We need the half that closes the actuator's case. It meets the motor-side half on the screw's centre plane. Positions are (above screw axis, ahead of rear pin), in mm.

The other half has a tongue 1.4 thick and 1.5 high along its top and bottom, and pilots for 3.5 x 13 screws, 10.5 deep, at (50.5, 46), (21.8, 80.5), (-24, 27) and (-24, 77). Screw heads are 6.6 across.

The worm's tip, on an axis at (25.5, 49), runs in a bronze bush 7 outside and 6 long, which starts 7.5 from the split and carries about 80 N sideways. Below it turns a 44 wheel on the screw axis.

Both halves share the fork cup (38 across, 20.6 to 41.5 ahead), a bearing (32 across, 56 to 66) and the tube (17 radius on this side, from 70.5), which must be held without play against 3.6 N m. Behind its cup the fork's neck, 25 wide across the split and 22 high with corners rounded 3.5, leaves through the rear wall. Indoor dust; 60,000 a year.

PA6-GF30, injection moulded and drawn square to the split, with 3 mm walls and the same kind of ribbed bulkheads under cup, bearing and tube that the loads ask for on either side.

The bush is pressed into a 6.93 mm seat with a 0.5 mm lead-in. Its boss is trimmed underneath, because the wheel needs a 22.6 mm radius to turn in.

The screws sit in wells 7 mm wide over a 4 mm floor, so a 13 mm screw enters the other half by 9 mm and stops short of the pilot's end. The holes are 3.8 mm.

To hold the tube without play I take 0.2 mm off the joint face from 70.5 mm forward. The two front screws then close the socket onto the tube before the faces meet. Two narrow rings, 0.04 mm tight, do the gripping. Along the top and bottom a rebate 1.7 mm deep takes the 1.5 mm tongue and keeps dust out.

The part in FreeCAD (millimetres):

```python
"""Housing cover."""

import FreeCAD as App
import Part
from FreeCAD import Vector
from math import cos, hypot, pi, radians, sin, tan

WALL, DRAFT, FINE_DRAFT = 3, 1, 0.6
TUBE_D = (17, 17)  # reach along X, half the height along Y
SOCKET_D = (23.5, 22.5)
CASE_D = (24.5, 26.5)
CASE_REAR, CASE_FRONT, SOCKET_FRONT = 17.5, 86, 91
MOTOR_Y, MOTOR_Z, MOTOR_FACE = 25.5, 49, -35.5
DRUM_R = 30.5
SLOPE, SLOPE_REACH = 21, 24.5  # the cover's sloping back
LIP, LIP_HEIGHT = 1.4, 1.5  # lapped joint
EAR_SCREWS, EAR_R = [(-24, 27), (-24, 77)], 4.5  # y, z of the lower screws
TOP_SCREW = (50.5, 46)
SCREWS = [TOP_SCREW, (21.8, 80.5), *EAR_SCREWS]
WELL_D = 7
WELL_FLOOR = 4
BOSS_R = 5.2
CRUSH_RIBS, CRUSH_WIDTH, CRUSH = (74.2, 88.8), 1, 0.04  # two rings in the socket, tight on the tube
SLIT = 0.2  # between the halves at the socket, so that the front screws clamp the tube
WHEEL_D = 44
BUSH, BUSH_X, BUSH_SEAT_D = (5, 7, 6), 7.5, 6.93  # bore, outside, length
BEARING = (12, 32, 10)
HEXAGON_LENGTH = 14
BEARING_Z = MOTOR_Z - HEXAGON_LENGTH / 2
TUBE_Z = 70.5
NUT_STOP = BEARING_Z + HEXAGON_LENGTH + BEARING[2]  # the front bearing's inner ring
BULKHEADS = [(35, 2.5, 15),  # cradles the fork's cup
             (57.5, 2.5, 15),  # cradles the front bearing
             (NUT_STOP - 0.2, 4.5, 21),  # takes a pull from that bearing
             (73.5, 2.5, 19)]  # grips the tube
CUP_R, CUP_RIM, BEARING_LEDGE = BEARING[1] / 2 + WALL, BEARING_Z - 0.5, 13.4
RIBS, RIB_T = (-11, -1, 11), 2.2  # run lengthwise, and tie the bulkheads to the end walls
FORK_WIDTH = 25
FORK_HEIGHT = 22
FORK_ROUND = 3.5
FORK_SHOULDER = 20.6
X_DIR = Vector(1, 0, 0)


def d_section(size, grow=0):
    """The cover's half of a D outline about the screw's axis."""
    reach, height = (v + grow for v in size)
    low, side, high = Vector(0, -height, 0), Vector(reach, 0, 0), Vector(0, height, 0)
    if reach == height:
        arc = Part.Arc(low, side, high)
    elif reach < height:
        arc = Part.ArcOfEllipse(Part.Ellipse(low, side, Vector()), 0, pi)
    else:
        arc = Part.ArcOfEllipse(Part.Ellipse(side, high, Vector()), -pi / 2, pi / 2)
    return Part.Face(Part.Wire([arc.toShape(), Part.LineSegment(high, low).toShape()]))


def turned(*points):
    """A solid of revolution about Z from (radius, z) corners."""
    corners = [Vector(-r, 0, z) for r, z in points]
    profile = Part.Face(Part.makePolygon(corners + corners[:1]))
    return profile.revolve(Vector(), Vector(0, 0, 1), 360)


def posts(places, radius, start, length, angle):
    """Drafted round posts along X at (y, z) places, narrowing from `start` by `angle`."""
    end_radius = radius - length * tan(radians(angle))
    row = []
    for y, z in places:
        base = Vector(start, y, z)
        post = Part.makeCone(radius, end_radius, length, base, X_DIR)
        row.append(post.rotated(base, X_DIR, 90))  # seam toward -Y, clear of the drum's rim
    return row


def tapered(y, z, width, height):
    """A rib along X from a rectangle with its low corner at (y, z), widening by FINE_DRAFT."""
    wires = []
    for x in (0, 40):
        grow = x * tan(radians(FINE_DRAFT))
        y0, y1, z0, z1 = y - grow, y + width + grow, z - grow, z + height + grow
        corners = [Vector(x, y0, z0), Vector(x, y1, z0), Vector(x, y1, z1), Vector(x, y0, z1)]
        wires.append(Part.makePolygon(corners + corners[:1]))
    return Part.makeLoft(wires, True, True)


def half_barrel(size, rear, front, rounds, inset=0, angle=DRAFT):
    """One side of a D prism, with drafted and rounded ends."""
    rear, front = rear + inset, front - inset
    slant = tan(radians(angle))
    corners = [Vector(-1, -40, rear - slant), Vector(30, -40, rear + 30 * slant),
               Vector(30, -40, front - 30 * slant), Vector(-1, -40, front + slant)]
    between_ends = Part.Face(Part.makePolygon(corners + corners[:1])).extrude(Vector(0, 80, 0))
    section = d_section(size, -inset).translated(Vector(0, 0, rear - 1))
    barrel = section.extrude(Vector(0, 0, front - rear + 2)).common(between_ends)
    for end, radius in zip((rear, front), rounds):
        rim = [e for e in barrel.Edges if e.CenterOfMass.x > 0.1 and abs(e.CenterOfMass.z - end) < 1]
        barrel = barrel.makeFillet(max(radius - inset, 0.8), rim)
    return barrel


def drum(inset=0):
    """The round part in line with the motor, with a sloping back."""
    body = posts([(MOTOR_Y, MOTOR_Z)], DRUM_R - inset, 0, -MOTOR_FACE - inset, DRAFT)[0]
    reach = SLOPE_REACH - inset
    back = Vector(cos(radians(SLOPE)), sin(radians(SLOPE)), 0)
    low, high = 9, MOTOR_Y + DRUM_R + 1
    corners = [Vector(-1, low, 0), Vector((reach - low * back.y) / back.x, low, 0),
               Vector((reach - high * back.y) / back.x, high, 0), Vector(-1, high, 0)]
    body = body.common(Part.Face(Part.makePolygon(corners + corners[:1])).extrude(Vector(0, 0, 100)))
    rim = [e for e in body.Edges
           if e.CenterOfMass.dot(back) > reach - 0.01 and e.CenterOfMass.y > low + 0.1]
    return body.makeFillet(max(2.5 - inset, 0.8), rim)


def shell_outside():
    """The outer form of the cover."""
    body = drum().fuse(half_barrel(CASE_D, CASE_REAR, CASE_FRONT, (2.5, 3.5))).removeSplitter()
    # the front corner between drum and case
    corner = []
    for e in body.Edges:
        p = e.valueAt((e.FirstParameter + e.LastParameter) / 2)
        on_case = abs(hypot(p.x / CASE_D[0], p.y / CASE_D[1]) - 1) < 1e-3
        if on_case and p.x > 0.1 and MOTOR_Z + 1 < p.z < MOTOR_Z + DRUM_R:
            corner.append(e)
    body = body.makeFillet(2, corner)
    body = body.fuse(half_barrel(SOCKET_D, TUBE_Z, SOCKET_FRONT, (1, 2.5))).removeSplitter()
    body = body.fuse(posts(EAR_SCREWS, EAR_R, 0, WELL_FLOOR, DRAFT)).removeSplitter()
    return body.cut(posts(SCREWS, WELL_D / 2, WELL_FLOOR, 20, -DRAFT))


def fork_cup(grow=0.0):
    """The outside of the fork's cup; grown, its seat in the housing."""
    seat_z, foot, rim = BEARING_Z - BEARING[2], FORK_SHOULDER - grow, CUP_RIM + grow
    return turned((0, foot), (CUP_R - 2.6 + 4 * grow, foot), (CUP_R - 2.5 + 4 * grow, seat_z - 6),
                  (CUP_R - 0.2 + grow, seat_z - 3), (CUP_R + grow, rim), (0, rim))


def fork_neck():
    """The opening for the fork's neck in the rear wall."""
    half, depth = (FORK_HEIGHT + 0.3) / 2, FORK_WIDTH / 2 + 0.05
    far_half = half - depth * tan(radians(FINE_DRAFT))
    z = CASE_REAR - 1
    corners = [Vector(0, -half, z), Vector(depth, -far_half, z), Vector(depth, far_half, z), Vector(0, half, z)]
    neck = Part.Face(Part.makePolygon(corners + corners[:1])).extrude(Vector(0, 0, WALL + 2))
    edges = [e for e in neck.Edges if e.CenterOfMass.x > depth - 0.01 and abs(e.CenterOfMass.y) > 1]
    return neck.makeFillet(FORK_ROUND - 0.3, edges)


def shell_room():
    """The inside of the cover, round its bulkheads, ribs and bosses, with the seats of fork, bearing and tube."""
    room = drum(WALL).fuse(half_barrel(CASE_D, CASE_REAR, CASE_FRONT, (2.5, 3.5), WALL)).removeSplitter()
    room = room.fuse(half_barrel(SOCKET_D, TUBE_Z, SOCKET_FRONT, (1, 2.5), WALL)).removeSplitter()
    for rear, thickness, top in BULKHEADS:
        room = room.cut(tapered(top - 50, rear, 50, thickness))
    for y in RIBS:
        room = room.cut(tapered(y - RIB_T / 2, CASE_REAR, RIB_T, SOCKET_FRONT - CASE_REAR))
    room = room.cut(posts(SCREWS, BOSS_R, 0, 40, -FINE_DRAFT))
    width = 2 * BOSS_R - 2.4
    room = room.cut(tapered(TOP_SCREW[0], TOP_SCREW[1] - width / 2, 6, width))
    room = room.cut(posts([(MOTOR_Y, MOTOR_Z)], BUSH[1] / 2 + 2.5, BUSH_X + 0.5, 15, -DRAFT))

    wheel, front, bearing = WHEEL_D / 2 + 0.6, BEARING_Z + HEXAGON_LENGTH, BEARING[1] / 2 + 0.02
    seats = [
        fork_cup(0.04),
        turned((0, CUP_RIM), (CUP_R + 0.5, CUP_RIM), (wheel, CUP_RIM + 1), (wheel, front - 0.5), (bearing, front + 0.5),
               (bearing, NUT_STOP + 0.04), (BEARING_LEDGE, NUT_STOP + 0.04), (BEARING_LEDGE, TUBE_Z), (0, TUBE_Z)),
        half_barrel(TUBE_D, TUBE_Z, SOCKET_FRONT + 2, (), CRUSH, FINE_DRAFT),
    ]
    for rear, end in zip((TUBE_Z - 0.1, *[z + CRUSH_WIDTH for z in CRUSH_RIBS]), (*CRUSH_RIBS, SOCKET_FRONT + 2)):
        seats.append(half_barrel(TUBE_D, rear, end, (), -0.15, FINE_DRAFT))
    seats.append(fork_neck())
    for seat in seats:
        room = room.fuse(seat)
    return room.removeSplitter()


def lap(gap, height):
    """The rebates in the cover for the tongues along the top and bottom of the housing's rim."""
    centre = Vector(0, MOTOR_Y, MOTOR_Z)
    top = Part.makeCylinder(DRUM_R - WALL + LIP + gap, height, centre, X_DIR)
    top = top.cut(Part.makeCylinder(DRUM_R - WALL - 3 * gap, height, centre, X_DIR))
    top = top.cut(Part.makeBox(height, 60, 80, Vector(0, CASE_D[1] + 2 - gap - 60, MOTOR_Z - 40)))
    width = LIP + 4 * gap
    y = WALL - CASE_D[1] - LIP / 2 + gap
    bottom = Part.makeBox(height, width, 40, Vector(0, y - width / 2, MOTOR_Z + 2 - 20))
    bosses = [Part.makeCylinder(BOSS_R + 0.6 - gap, height, Vector(0, y, z), X_DIR) for y, z in SCREWS]
    return top.fuse(bottom).cut(bosses)


cover = shell_outside().cut(shell_room())
cover = cover.cut(lap(0.05, LIP_HEIGHT + 0.2))
cover = cover.cut(Part.makeBox(2 * SLIT, 4 * DRUM_R, DRUM_R, Vector(-SLIT, -2 * DRUM_R, TUBE_Z)))
cover = cover.cut([Part.makeCylinder(1.9, WELL_FLOOR, Vector(0, y, z), X_DIR) for y, z in SCREWS])
# seat of the worm's bush
bush_seat = Vector(BUSH_X, MOTOR_Y, MOTOR_Z)
cover = cover.cut(Part.makeCylinder(BUSH_SEAT_D / 2, BUSH[2], bush_seat, X_DIR))
cover = cover.cut(Part.makeCone(BUSH_SEAT_D / 2 + 1, BUSH_SEAT_D / 2, 1, bush_seat, X_DIR))

result = cover.removeSplitter()
Part.show(result)
```
